The video antennas of a small drone sit over its two rear arms, which are aluminium, as is the guard round them. An antenna lying on that metal would hardly radiate.

- Antenna: T-shaped dipole for 2.44 GHz (wave 123 mm), 56 mm long, 1.5 g. Its stem is 4 x 2.6 mm and 8 mm long, with a thin coax lead behind it.
- Arm: 15 mm wide, 5 mm thick, with an 11 mm wide, 2 mm thick plate along its top.
- Three 2 mm motor leads run along the top of that plate and must stay there.
- A 2.5 x 0.9 mm cable tie already goes round arm and leads at this place.
- Beside the arm is the open air way of a rotor.
- Wall bumps: 95 g.
- The same piece must fit left and right; 300 a year.

Distance from metal is the whole task, so the mast itself must be plastic. It holds the dipole 20 mm above the plate, a sixth of a wave, and 22 mm to one side, mostly over the rotor's opening instead of the arm.

The existing cable tie can hold it. The foot is a 2 mm saddle that straddles the 11 mm plate, with lips down both sides so that it can't twist. The motor leads lie on top of it, and the tie runs over them and through a window at the strut's root.

The strut is 12 mm wide, 5.3 mm thick at its root and 4.5 mm under the socket. Mast and antenna weigh about 3.5 g, so 95 g makes 3.3 N; at 22 mm, on the 42 mm³ left beside the window, that is 1.7 MPa. Sintered PA12, printed on its side so that the strut bends along its layers, bears that easily.

At the top is a socket with 0.2 mm of play, into which the stem is bonded. The mast is symmetrical along the arm, so turning it round serves the other side.

CAD program (CadQuery, mm):

```python
"""Antenna mast."""

import cadquery as cq

PLATE = 2
ARM_WIDTH = 15
ARM_COVER = 11
WALL = 1.5
GAP = 0.3
TIE = (2.5, 0.9)
ANTENNA_HUB = (4, 2.6)
MAST_HEIGHT, MAST_LEAN = 20, 22  # the dipole stands a sixth of a wave above the plate, and so far to one side of the arm's middle, over the rotor's opening
MAST_WIDTH, MAST_STRUT, MAST_SOLE, MAST_WINDOW, MAST_PLAY = 12, 4, 2, 5, 0.2


def both_sides(corners):
    """A right half outline and its mirror image."""
    return [*corners, *[(-x, y) for x, y in reversed(corners) if x]]


# Holds a dipole clear of the metal. Its saddle straddles the plate on the arm, under the motor's leads, and a tie runs through its window
half, lip = ARM_WIDTH / 2, GAP - PLATE
socket = [side + 2 * MAST_PLAY for side in ANTENNA_HUB]
flank = cq.Workplane("YZ", origin=(-MAST_WIDTH / 2, 0, 0))

saddle = (
    flank
    .polyline(both_sides([(half, MAST_SOLE), (half, lip), (ARM_COVER / 2 + GAP, lip), (ARM_COVER / 2 + GAP, 0)]))
    .close()
    .extrude(MAST_WIDTH)
)
strut = (
    flank
    .polyline([
        (-half, 0), (MAST_STRUT - half, 0), (MAST_STRUT - half, MAST_SOLE + MAST_STRUT / 2),
        (MAST_STRUT / 2 - MAST_LEAN, MAST_HEIGHT), (-MAST_STRUT / 2 - MAST_LEAN, MAST_HEIGHT - MAST_STRUT / 2)])
    .close()
    .extrude(MAST_WIDTH)
    .edges("|X")
    .edges(cq.selectors.NearestToPointSelector((0, MAST_STRUT - half, MAST_SOLE + MAST_STRUT / 2)))
    .fillet(MAST_STRUT)
)
head = (
    flank
    .center(-MAST_LEAN, MAST_HEIGHT)
    .rect(*[side + 2 * WALL for side in socket])
    .extrude(MAST_WIDTH)
    .edges("|X")
    .fillet(WALL)
)
hub = flank.center(-MAST_LEAN, MAST_HEIGHT).rect(*socket).extrude(MAST_WIDTH)

tie_width = TIE[0] + 2 * GAP
window = (
    cq.Workplane("YZ", origin=(-tie_width / 2, 0, 0))
    .polyline([
        (0, MAST_SOLE), (-half, MAST_SOLE), (-half, lip), (-MAST_LEAN, lip),
        (-MAST_LEAN, MAST_SOLE + MAST_WINDOW), (0, MAST_SOLE + MAST_WINDOW)])
    .close()
    .extrude(tie_width)
)

result = saddle.union(strut).union(head).cut(hub).cut(window)
```
